- Purpose: supports the top of a truck's removable hood, and carries three 12 mm push buttons that stay behind when the hood comes off.
- Datum: the line where the hood's underside meets the bulkhead's front face. The hood slopes down 3° going forward.
- Bulkhead: M5 threads 62 mm either side, 25 below. Cables leave it 29 below: a 30 mm hole in the middle and 14 mm holes 142 either side.
- Hood: held by two M6 hand knobs, 132 either side, 50 forward. Its opening for the buttons is 224 wide and reaches 97 forward.
- An 80 mm steering neck turns 172 mm forward.
- A battery top lies 44 mm below the datum.
- Load: a 100 N press on a button.
- 400 needed a year.

Everything hangs from the bulkhead, so I use an angle: a short flange against it and a shelf under the hood at the same 3°. It is 2 mm DC01, laser-cut and folded once.

- The shelf is 310 mm wide and reaches 167 mm forward. A 90 mm round cut-out leaves 5 mm round the steering neck, and the front corners are cut away.
- Clinch nuts for the M6 knobs sit in 8.7 mm holes, so nobody needs a spanner underneath.
- The buttons sit 70 mm forward in 12.2 mm holes, two on the left and one on the right, inside the hood's opening.
- The flange drops 35 mm, which keeps it above the battery. Three cut-outs let the cables through.
- Cut-outs and screw holes leave 209 mm of flange. The buttons sit outside the two screws, so I count only the half round the nearer one, 104 mm. A 100 N press at 70 mm gives 7 N m and about 100 MPa there, below the 140 MPa at which the softest DC01 yields.

It is powder coated.

The part in OpenSCAD (millimetres):

```openscad
// Deck, drawn where it sits in the truck: the origin is on the floor under the steering axis, z is up and forward is -y. The brief's datum lies at y = 172, z = 651.3.

$fn = 96;
eps = 0.5;

SIDES = [1, -1];

CLEAR_5 = 5.5;
CLINCH_6 = 8.7;  // self-clinching nut's hole
SHEET = 2;
WALL_Y = 172;
TOP_DRAFT = 3;
HOOD_TOP = 655;
HOOD_T = 3.7;
NECK_R = 46;
KNOBS = both([[132, -50]]);  // on the hood's top, from the bulkhead's front face
BUTTONS = [[-100, -70], [-78, -70], [95, -70]];
DECK_SCREWS = both([[62, 626]]);
AERIALS = both([[142, 254]]);
MAST_CABLE_Z = 622;

WIDTH = 310;
FRONT_Y = 5;
FOOT_Z = 616;
BEND_R = 2 * SHEET;

under = HOOD_TOP - HOOD_T / cos(TOP_DRAFT);

// Points on the right, then their twins on the left.
function both(points) = [for (side = SIDES, p = points) [side * p[0], p[1]]];

function arc(centre, r, from, to, steps = 24) =
    [for (i = [0:steps]) let (a = from + (to - from) * i / steps) centre + r * [cos(a), sin(a)]];

// The bent sheet's section, as (y, z).
module folded() {
    bend = [WALL_Y - BEND_R, under - BEND_R * tan(TOP_DRAFT) - BEND_R / cos(TOP_DRAFT)];
    front = [FRONT_Y, under - (WALL_Y - FRONT_Y) * tan(TOP_DRAFT)];
    polygon(concat(
        [[WALL_Y, FOOT_Z]],
        arc(bend, BEND_R, 0, 90 + TOP_DRAFT),
        [front, front + SHEET * [sin(TOP_DRAFT), -cos(TOP_DRAFT)]],
        arc(bend, BEND_R - SHEET, 90 + TOP_DRAFT, 0),
        [[WALL_Y - SHEET, FOOT_Z]]
    ));
}

module window(width, height, radius) {
    offset(r = radius) square([width - 2 * radius, height - 2 * radius], center = true);
}

// A hole down through the sheet, from its face at z = 0.
module drill(diameter) {
    translate([0, 0, -SHEET - eps]) cylinder(d = diameter, h = SHEET + 2 * eps);
}

module on_roof() {
    translate([0, WALL_Y, HOOD_TOP]) rotate([TOP_DRAFT, 0, 0]) children();
}

// The wall's back face, with z forward.
module on_wall() {
    translate([0, WALL_Y, 0]) rotate([90, 0, 0]) children();
}

difference() {
    rotate([90, 0, 90]) linear_extrude(WIDTH, center = true) folded();

    on_roof() {
        translate([0, 0, -8]) linear_extrude(8) {
            translate([0, -WALL_Y]) circle(d = 2 * NECK_R - 2);
            for (side = SIDES)
                polygon([[side * 58, -180], [side * 160, -180], [side * 160, -95], [side * 58, -150]]);
        }
        for (p = KNOBS) translate([p[0], p[1], -HOOD_T]) drill(CLINCH_6);
        for (p = BUTTONS) translate([p[0], p[1], -HOOD_T]) drill(12.2);
    }

    on_wall() {
        // ways for the mast and aerial cables
        translate([0, 0, -eps]) linear_extrude(SHEET + 2 * eps) {
            translate([0, MAST_CABLE_Z]) window(40, 38, 4);
            for (side = SIDES)
                translate([side * (AERIALS[0][0] + 8), MAST_CABLE_Z]) window(40, 24, 4);
        }
        for (p = DECK_SCREWS) translate([p[0], p[1], SHEET]) drill(CLEAR_5);
    }
}
```
